A gas tube inside a plasma chamber needs its far end closed and held.

The tube is stainless 316L, 12.7 mm outside, and arrives level from the left. Take the point on its axis in line with the fixing screw as datum. An aluminium support plate, 20 mm thick, stands in front; its near face is 22 mm from the tube's axis. A vented M6 × 30 screw comes through it, square to the tube, so that no air stays trapped behind it in the vacuum. There is at least 20 mm free behind the axis.

No gas may escape here, as the tube's own jets must share it evenly. The load is only the tube's weight, a few newtons. Oxygen plasma reaches the part, and the tube must come out for cleaning. 20 a year.

The end piece is both plug and foot. I saw it from 20 mm square bar in 316L, so that it welds to the tube and bears the oxygen plasma.

It is 34 mm long: 22 mm forward, to stand against the plate, and 12 mm behind the axis. A 12.8 mm socket, 10 mm deep, takes the tube and stops at the block's middle, which closes the end. The walls above and below it are 3.6 mm thick, enough for the weld.

The M6 thread enters the front face and is 13 mm deep, while the screw reaches 10 mm into it. It stays blind, with 2.6 mm of metal before the socket, so no gas leaks along the screw. Undoing that screw frees the tube's end. After welding, tube and block are cleaned together.

The part in OpenSCAD (millimetres):

```openscad
// Sparger block.

$fn = 96;

SUPPORT_Y = 150;
SPARGER_D = 12.7;
SPARGER_Y = 172;

eps = 0.01;

front_y = SUPPORT_Y - SPARGER_Y;

difference() {
    translate([-10, front_y, -10])
        cube([20, 12 - front_y, 20]);

    // Sparger socket, from the left
    translate([-10 - eps, 0, 0])
        rotate([0, 90, 0])
            cylinder(d = SPARGER_D + 0.1, h = 10 + eps);

    // Blind hole in the front
    translate([0, front_y - eps, 0])
        rotate([-90, 0, 0])
            cylinder(d = 6, h = 13 + eps);
}
```
